- Connects a plastic paddle-wheel side to its stainless shaft. A wheel has two, facing each other; only the inboard one takes the cross bolt.
- Shaft: 19.9 mm diameter with a 6.2 mm cross hole for an M6 × 45 bolt and lock nut, 26 mm from the disc's inner face.
- Disc: 6 mm thick, 28 mm bore, with four 10 mm holes at 32 mm radius. Steel sleeves in these holes carry M6 × 20 screws, put in from outside with 1.6 mm washers. The outboard disc has a 3 mm cover on its outer face, and its sleeves and screws pass through both.
- The discs' inner faces are 139 mm apart, and blades begin at 115 mm radius.
- Must centre the disc and slide on and off the shaft by hand.
- Peak torque: 15 N m. Runs wet.
- Quantity: 160 a year.

A flange for the disc and a boss for the shaft make a round part, so I turn it from 6061-T6 bar, drill it, and anodise it black against the wet.

The 20 mm bore leaves 0.1 mm on the shaft, enough to slide by hand. A 27.9 mm spigot, 5 mm long, centres the disc without reaching through its 6 mm.

The flange is 84 mm across and 10 mm thick. It is tapped M6 in four places at 32 mm radius: an M6 × 20 screw, after washer and sleeve, still has more than 9 mm of thread in it.

The boss is 36 mm across, which an M6 × 45 bolt spans with room for its nut. Peak torque puts 15 / 0.020 = 750 N on each side of the bolt, or about 16 MPa on 8 mm of boss wall. At 38 mm long, the boss leaves 12 mm beyond the bolt's axis. Both hubs are drilled alike, so either fits anywhere.

CAD program (build123d, mm):

```python
"""Hub."""

from build123d import *

ON_BASE = (Align.CENTER, Align.CENTER, Align.MIN)
HUB_D, HUB_FLANGE, HUB_BOSS_D, HUB_L, HUB_PIN_Z, HUB_CHAMFER = 84, 10, 36, 38, 26, 0.5
HUB_BORE = 20
HUB_SPIGOT_D = 27.9
HUB_SPIGOT_L = 5
HUB_SCREWS, HUB_SCREW_R = 4, 32
COVER_SCREW_R = 54
DRIVE_BOLT_D = 6.2


def seat(origin, z_dir, x_dir=None):
    """A place whose z axis points along z_dir."""
    return Location(Plane(origin=origin, x_dir=x_dir, z_dir=z_dir))


def barrel(d, start, end, mode=Mode.ADD):
    """Adds or cuts a cylinder between two points."""
    start, end = Vector(start), Vector(end)
    with Locations(seat(start, end - start)):
        Cylinder(d / 2, (end - start).length, align=ON_BASE, mode=mode)


HUB_HOLES, COVER_HOLES = [PolarLocations(radius, HUB_SCREWS, turn).local_locations for radius, turn in ((HUB_SCREW_R, 45), (COVER_SCREW_R, 0))]

bore, spigot, c = HUB_BORE / 2, HUB_SPIGOT_D / 2, HUB_CHAMFER
with BuildPart() as piece:
    with BuildSketch(Plane.XZ):
        Polygon((bore + c, -HUB_SPIGOT_L), (spigot - c, -HUB_SPIGOT_L), (spigot, c - HUB_SPIGOT_L), (spigot, 0),
                (HUB_D / 2 - c, 0), (HUB_D / 2, c), (HUB_D / 2, HUB_FLANGE - c), (HUB_D / 2 - c, HUB_FLANGE), (HUB_BOSS_D / 2, HUB_FLANGE),
                (HUB_BOSS_D / 2, HUB_L - c), (HUB_BOSS_D / 2 - c, HUB_L), (bore + c, HUB_L), (bore, HUB_L - c), (bore, c - HUB_SPIGOT_L), align=None)
    revolve(axis=Axis.Z)
    with Locations(*HUB_HOLES):
        Cylinder(3, HUB_FLANGE, align=ON_BASE, mode=Mode.SUBTRACT)
    barrel(DRIVE_BOLT_D, (-HUB_D, 0, HUB_PIN_Z), (HUB_D, 0, HUB_PIN_Z), Mode.SUBTRACT)

result = piece.part
```
